This hollow shaft is the core of a robot's wrist joint: it links motor, reducer, brake and encoder. Wires pass through it in a Ø13 tube that does not turn with it.

Along the axis, in mm from the front end:
- 0 to 7: ball bearing, 20 bore; its outer ring floats, and a wave washer pushes it toward the rear with 60 N.
- 8.5 to 14: the reducer's wave generator, 22 bore, pressed on from the front against a stop.
- About 24: lip of a seal for a 22 shaft, in grease.
- 29 to 36: ball bearing, 20 bore, held both ways; it takes the wave generator's thrust, 60 N either way, and the wave washer's 60 N, which tolerances can raise to 75: 135 N at the most. A 1.2 circlip follows.
- 40.5 to 52.5: motor rotor, 19 bore, bonded.
- From 56.5: brake washers, 17 bore, pressed with 100 N against a 1 mm circlip at 61.1.
- From 62.1: encoder hub, 17 bore, on at least 4 mm of shaft.

Torque is up to 0.41 N m, speed 3,030 rpm. 9,000 a year.

The seats set the sizes here, not the load: 0.41 N m in the Ø17 tail gives under 1 MPa. The 14 mm bore clears the wire tube by 0.5 mm all round.

Diameters step up from both ends to a Ø24 collar at 14 to 16 mm, so each piece slides on from its own side. The collar stops the wave generator, whose seat is 0.03 mm over its bore for the press fit. Behind it a Ø22 land, 12 mm long, runs under the seal, and its end is the rear bearing's shoulder.

The rotor's seat is Ø18.96, which leaves 0.04 mm for the bond. Its step down to the Ø16.98 tail is the face that the brake is pressed against. Two grooves take the circlips; under the tail's groove 1.1 mm of wall is left, and that spot bears little more than the spring's 100 N.

C45 is turned from bar; the seal land is hardened, and land, journals, cam seat and tail are ground.

CAD program (build123d, mm):

```python
"""Small motor shaft. Its axis is Z: the front end lies at z = -48, and the tail points to +Z."""

from build123d import *

class Large:
    """The module of base, shoulder and elbow."""

    name = "Large"
    r, out, port, wall = 58.5, 65, 70.85, 4.5  # barrel radius; output face and port face from the origin
    blend = (3, 24)  # between barrel and port: at the crotch, at the flank
    rim, slant, lip = 40, 20, 3  # the cap's slanted edge
    crown = [(2, 58.5, 20), (22, 55, 5), (27.2, 53.5, 0), (27.5, 40, 0)]  # control rows of the cap's curve: height over the rim, radius, tilt
    flange_t, gap, ring_d, slide_t, ring_play = 3, 4.5, 112.7, 0.7, 0.9  # the seam; the play lets the PTFE grow by 70 K
    bolt, bolt_l, bolt_r, bolt_step, twist, spigot_d, spigot_l = 4, 12, 51.5, 30, 9, 93, 7  # ten M4 in twist-lock slots
    gear_d, gear_z, gear_w, spline_d, spline_w, flex_d = 110, -24, 18, 85, 10, 62  # size 25 hat-type unit
    gear_bolts, gear_bolt_l, outer_r, inner_r = 12, 25, 51, 38.5
    bearing, journal, seat_d, tube_bearing, tube_seat_d = "6805", 25, 37, "6702", 21
    cam_d, rotor_seat, tail_d, shaft_bore, tube_d = 27, 24, 20, 17, 15
    stator_d, rotor_d, stack, turns = 85, 58, (-11, 7), 4.5
    star_r, catch_r, hub_d, disc_d, magnet_d = 31, 29, 30, 44, 30
    seal_d, retainer_r, retainer_screws, journal_groove_d, relief_ring = 34, 23.5, (0, 90, 180, 270), 23.9, 85
    brake_spring, bearing_spring = (20.4, 28.8, 0.6, 1.55), (30, 36.5, 0.5, 2.6)  # bore, diameter, thickness, free height
    spring_h, clip_t, groove_d = 1, 1.2, 19  # the brake spring as fitted, under a DIN 471 circlip
    post_r, posts = 48.5, (45, 135, 225, 315)  # cap screws, and the posts under them
    plate_r, flat_r, flat_at, pillar_l, port_floor = 53, 42, 90, 17, 22
    boss_r, grease_r, sleeve = 48, 28.5, 4.5


class Small:
    """The module of the three wrist joints."""

    name = "Small"
    r, out, port, wall = 38, 48, 46.65, 2.5
    blend = (3, 22)
    rim, slant, lip = 28.5, 18, 3
    crown = [(2, 38, 18), (24, 36, 3), (27.8, 36.5, 0), (28, 25, 0)]
    flange_t, gap, ring_d, slide_t, ring_play = 2.5, 3.5, 72.7, 0.6, 0.6
    bolt, bolt_l, bolt_r, bolt_step, twist, spigot_d, spigot_l = 3, 8, 32.5, 36, 11, 57, 6  # eight M3 in twist-lock slots
    gear_d, gear_z, gear_w, spline_d, spline_w, flex_d = 70, -19, 14, 50, 7, 36  # size 14 hat-type unit
    gear_bolts, gear_bolt_l, outer_r, inner_r = 8, 20, 32, 22
    bearing, journal, seat_d, tube_bearing, tube_seat_d = "6804", 20, 32, "6701", 18
    cam_d, rotor_seat, tail_d, shaft_bore, tube_d = 22, 19, 17, 14, 12
    stator_d, rotor_d, stack, turns = 50, 28, (-7, 4), 3.5
    star_r, catch_r, hub_d, disc_d, magnet_d = 21.5, 19.5, 27, 32, 24
    seal_d, retainer_r, retainer_screws, journal_groove_d, relief_ring = 28, 20.5, (0, 120, 240), 19, 51
    brake_spring, bearing_spring = (17.4, 25.8, 0.4, 1), (25, 31.5, 0.35, 2.6)
    spring_h, clip_t, groove_d = 0.6, 1, 16.2
    post_r, posts = 28.5, (60, 180, 300)
    plate_r, flat_r, flat_at, pillar_l, port_floor = 32.5, 26.5, 120, 13, 13
    boss_r, grease_r, sleeve = 29, 17, 3


NECK = 0.25  # ports and flange rims are this much under the barrel's radius
LEAD_IN = 0.4
PLAY = 0.04
CLOSE_FIT = 0.02
BEARING_W = 7
SPRING_ROOM = 1.5
RECESS, RETAINER_T, RETAINER_RIM, NIP = 1.5, 2.3, 3.7, 0.05  # the rear bearing's retainer, which meets the outer ring just before the bulkhead
JOURNAL_CLIP_T = 1.2
COLLAR_W = 2
WEB = 3.5  # the bulkhead
WASHER_T = 1
STAR_T = 2
DISC_Z = 11.5
DISC_T = 1
TUBE_BEARING_W = 4
READER_H = 3
READER_GAP = 1
MAGNET_HUB_H = 4.5
MAGNET_T = 3
MAGNET_GAP = 3
PLATE_T, SPACER_L, BOARD_T = 3, 6, 1.6
TUBE_STOP = 1
for s in (Large, Small):  # the heights that follow, from the output end to the cap
    s.neck = s.r - NECK
    s.rim_top = -s.out + s.flange_t
    s.end = s.rim_top + s.gap
    s.hub_face = -s.out + BEARING_W
    s.screw_seat = s.hub_face - 8
    s.floor = s.gear_z + WEB
    s.brake = s.stack[1] + s.turns + 1
    s.clip = s.brake + 2 * WASHER_T + STAR_T + s.spring_h
    s.hub = s.clip + s.clip_t
    s.disc = s.brake + DISC_Z
    s.plate = s.disc + DISC_T + READER_GAP + READER_H
    s.board = s.plate + PLATE_T + SPACER_L
    s.magnet = s.board - MAGNET_GAP - MAGNET_T - MAGNET_HUB_H
    s.steady = s.magnet - TUBE_BEARING_W
    s.shaft_top = s.steady - 0.3
    s.spring_foot = s.clip - (s.brake_spring[3] + s.spring_h) / 2
    s.spring_floor = -s.out - SPRING_ROOM
    s.journal_clip = s.gear_z + BEARING_W
    s.retainer_d = 2 * (s.retainer_r + RETAINER_RIM)
    s.retainer_face = s.gear_z + RECESS - NIP - RETAINER_T
    s.flange_hub_r, s.relief_z = s.spline_d / 2 + 2, (s.rim_top + s.hub_face) / 2
    s.lip_r = ((s.ring_d + s.ring_play) / 2 + s.r) / 2 - s.ring_play / 8  # fitted and cold; it moves out to the middle of its face as the slide ring warms
    s.boss = s.board + BOARD_T + s.pillar_l
    s.tube = (-s.out - s.spigot_l + TUBE_STOP, s.board - MAGNET_GAP)
    s.reader_r = s.disc_d / 2 + 3


def turned(profile, mode=Mode.ADD):
    """Revolves a list of (radius, z) about Z."""
    with BuildSketch(Plane.XZ) as section:
        Polygon(*profile, align=None)
    revolve(section.sketch, Axis.Z, mode=mode)


def band(bore, d, z0, z1, edge=0):
    """The profile of a ring, with its edges broken."""
    a, b = bore / 2, d / 2
    if not edge:
        return [(a, z0), (b, z0), (b, z1), (a, z1)]
    return [(a, z0 + edge), (a + edge, z0), (b - edge, z0), (b, z0 + edge), (b, z1 - edge), (b - edge, z1), (a + edge, z1), (a, z1 - edge)]


def shaft_profile(s, stock=0):
    """Front journal, wave generator's seat, collar, seal land, rear journal, rotor's seat, and the tail for brake and encoder. stock: for grinding."""
    journal, cam, land, collar = s.journal / 2 + 0.005 + stock, s.cam_d / 2 + 0.015 + stock, s.cam_d / 2 + stock, s.cam_d / 2 + 1  # journals k5
    rotor, tail, bore, top = (s.rotor_seat - PLAY) / 2, (s.tail_d - CLOSE_FIT) / 2 + stock, s.shaft_bore / 2, s.shaft_top
    cam_end, journal_end, neck = s.hub_face + s.spline_w, s.stack[0] - 0.5, s.journal / 2 - 0.05
    return [(journal - LEAD_IN, -s.out), (journal, -s.out + LEAD_IN), (journal, s.hub_face), (cam - 0.2, s.hub_face), (cam, s.hub_face + 1), (cam, cam_end), (collar, cam_end),
            (collar, cam_end + COLLAR_W), (land, cam_end + COLLAR_W), (land, s.gear_z - 1), (land - 0.3, s.gear_z), (journal, s.gear_z),
            (journal, s.journal_clip), (neck, s.journal_clip + 0.5), (neck, journal_end - 0.6), (neck - 0.2, journal_end), (rotor, journal_end),
            (rotor, s.brake - 0.2), (rotor - 0.2, s.brake), (tail, s.brake), (tail, top - 0.3), (tail - 0.3, top),
            (bore + 0.3, top), (bore, top - 0.3), (bore, -s.out + 1), (bore + 1, -s.out)]


def clip_grooves(s):
    """DIN 471: floor and shaft diameters, and the flanks. One clip locks the rear bearing against its shoulder, the other sets the brake spring's height."""
    return [(s.journal_groove_d, s.journal, s.journal_clip - 0.1, s.journal_clip + JOURNAL_CLIP_T), (s.groove_d, s.tail_d, s.clip - 0.1, s.hub)]


s = Small

with BuildPart() as shaft:
    turned(shaft_profile(s))
    for floor, d, low, high in clip_grooves(s):
        turned(band(floor, d + 1, low, high), Mode.SUBTRACT)

result = shaft.part
```
